Two upright posts form the spine of a 1.4 m high service robot, and something has to keep them parallel and stop them from racking.

- The posts are 30 × 30 mm slotted aluminium profile, and their inner faces are 150 mm apart.
- Each post is cross-drilled 8.1 mm on its centreline at four heights; one tie goes at each.
- Ties must be alike, and fit either way round.
- Sideways pushes on the head put up to 20 Nm of bending into each end of a tie.
- Cable combs and a computer plate lie across the posts' front and rear faces, so a tie may not stand out beyond the posts' 30 mm depth.
- 600 a year, fitted with hand tools.

What resists racking here is a square, wide end face pulled hard against the post. I use the posts' own 30 × 30 mm profile in 6063-T6, sawn to 150 mm. It fills the allowed depth exactly. Against sideways pushes it is the face's height that counts, which the depth does not limit; 30 mm is enough, as the sum below shows.

The profile's core hole is 6.8 mm, the tapping size for M8, so each end only needs a thread, 20 mm deep. One screw through the post then clamps the joint. Under 20 Nm the end face tries to open about its edge, 15 mm from the screw: 20/0.015 = 1.3 kN, well below what an M8 screw clamps with.

Both ends are the same, so the bar has no wrong way round. The saw cut has to be square, because the end faces set the posts parallel.

CAD program (build123d, mm):

```python
"""Crossbar, drawn standing: its length runs along Z, with the origin at its middle. Fitted, it lies level between the posts."""

from build123d import *

SIDES = (1, -1)  # the bar's two ends
PROFILE = 30
POST_X = 90
CORE_D = 6.8
SLOT_HALF = [(14, 15), (4.1, 15), (4.1, 12.8), (8.25, 12.8), (8.25, 10), (4.25, 6)]  # 30 series, slot 8
PROFILE_OUTLINE = [(c * x - s * y, s * x + c * y) for c, s in ((1, 0), (0, 1), (-1, 0), (0, -1)) for x, y in SLOT_HALF + [(-x, y) for x, y in SLOT_HALF[::-1]]]
CROSSBAR_L = 2 * POST_X - PROFILE
CUT = Mode.SUBTRACT


def boss(d, points, start, end, axis="Z", mode=Mode.ADD):
    """Cylinders along an axis, at points given in the two other coordinates."""
    k = "XYZ".index(axis)
    with Locations(*[(*p[:k], (start + end) / 2, *p[k:]) for p in points]):
        Cylinder(d / 2, abs(end - start), rotation=((0, 90, 0), (90, 0, 0), (0, 0, 0))[k], mode=mode)


def holes(d, points, start, end, axis="Z"):
    boss(d, points, start, end, axis, CUT)


MIDDLE = [(0, 0)]
END_THREAD = 20

with BuildPart() as bar:
    with BuildSketch():
        Polygon(*PROFILE_OUTLINE, align=None)
        Circle(CORE_D / 2, mode=CUT)
    extrude(amount=CROSSBAR_L / 2, both=True)
    for s in SIDES:
        holes(8, MIDDLE, s * CROSSBAR_L / 2, s * (CROSSBAR_L / 2 - END_THREAD))

result = bar.part
```
